This part carries an upright motor above a worm shaft and keeps the two in line. Two are needed, one for each drive wheel of a single robot.

Heights are from the top of a 3 mm plate with a 17 mm hole. Under the plate lies a 2.7 mm bracket roof with a 16 mm reamed bore, which sets the shaft's axis.

- **Motor:** 38 mm across; pilot 15.97 mm, 2 mm long; two M3 threads on a 25 mm circle; 4 mm shaft, 11 mm long. Its screws come up from under the roof, left and right of the shaft.
- **Worm shaft:** 4 mm, top at 17. Clips fix its ball bearing (16 mm outside, 5 mm wide) at 2 to 7.
- **Coupling:** 12 mm across, 18 mm long, centred at 18, set screws 6 mm above and below. It needs 2 mm between the shaft ends. The upper screw is tightened last, from behind.

Thrust is 70 N either way, and 160 N in a skid.

Motor pilot and bearing are both 16 mm, so one 16 mm bore can centre them. It is turned in aluminium in a single chucking with the top face, which keeps motor and bearing on one axis.

At the bottom a 15.97 mm spigot, 5.5 mm long, passes the plate and enters the roof's bore by 2.5 mm. The plate's larger hole plays no part.

The bearing rests on a shoulder 2 mm up. A circlip in a 16.8 mm groove holds it from above, so thrust goes into the mount both ways and never reaches the motor.

The height follows from the shafts: 17 + 2 + 11 = 30 mm. The coupling then ends 1 mm below the motor's pilot.

Two 3.4 mm holes let the long screws clamp roof, plate, mount and motor together. They leave 2.4 mm of wall at the circlip groove. Two 4 mm holes at heights 12 and 24 let a key reach the coupling's screws from behind.

The model, in FreeCAD:

```python
"""Motor mount. Its z = 0 is the plate's top, and +x points to the rear. LOWER_Z, FLOOR_Z, PLATE_Z and COUPLING_Z are heights above the ground."""

import FreeCAD as App
import Part
from FreeCAD import Vector

M3_CLEAR = 3.4
SIDES = (-1, 1)
RAIL_T = 3
LOWER_Z = 93
FLOOR_Z = LOWER_Z + RAIL_T
PLATE_T = 3
PLATE_Z = FLOOR_Z + PLATE_T
MOTOR_D = 38
MOTOR_PCD = 25
BEARING_D = 16
BEARING_W = 5
MOUNT_H = 30
MOUNT_SHOULDER = 2
MOUNT_THROAT = 13
SPIGOT_L = 5.5
KEY_HOLE = 4
CIRCLIP_D = 16.8
CIRCLIP_GROOVE = 1.1
SLIP = 0.03
LEAD_IN = 0.3
COUPLING_Z = 117
COUPLING_SCREW = 6


def turned(outline):
    """A half section of (radius, height) points, for revolving about z."""
    points = [Vector(x, 0, z) for x, z in outline]
    return Part.Face(Part.makePolygon(points + points[:1]))


KEY_HOLE_Z = [COUPLING_Z - PLATE_Z + s * COUPLING_SCREW for s in SIDES]

r, bore, spigot, throat, c = MOTOR_D / 2, BEARING_D / 2, (BEARING_D - SLIP) / 2, MOUNT_THROAT / 2, LEAD_IN
body = turned([(throat, -SPIGOT_L), (spigot - c, -SPIGOT_L), (spigot, c - SPIGOT_L), (spigot, 0), (r, 0), (r, MOUNT_H), (bore + c, MOUNT_H), (bore, MOUNT_H - c),
               (bore, MOUNT_SHOULDER), (throat, MOUNT_SHOULDER)]).revolve(Vector(0, 0, 0), Vector(0, 0, 1), 360)

cuts = [Part.makeCylinder(CIRCLIP_D / 2, CIRCLIP_GROOVE, Vector(0, 0, MOUNT_SHOULDER + BEARING_W))]
for s in SIDES:
    cuts.append(Part.makeCylinder(M3_CLEAR / 2, MOUNT_H + 2, Vector(0, s * MOTOR_PCD / 2, -1)))
for z in KEY_HOLE_Z:
    cuts.append(Part.makeCylinder(KEY_HOLE / 2, r + 1, Vector(0, 0, z), Vector(1, 0, 0)))  # to the coupling's screws

result = body
for tool in cuts:
    result = result.cut(tool)

Part.show(result)
```
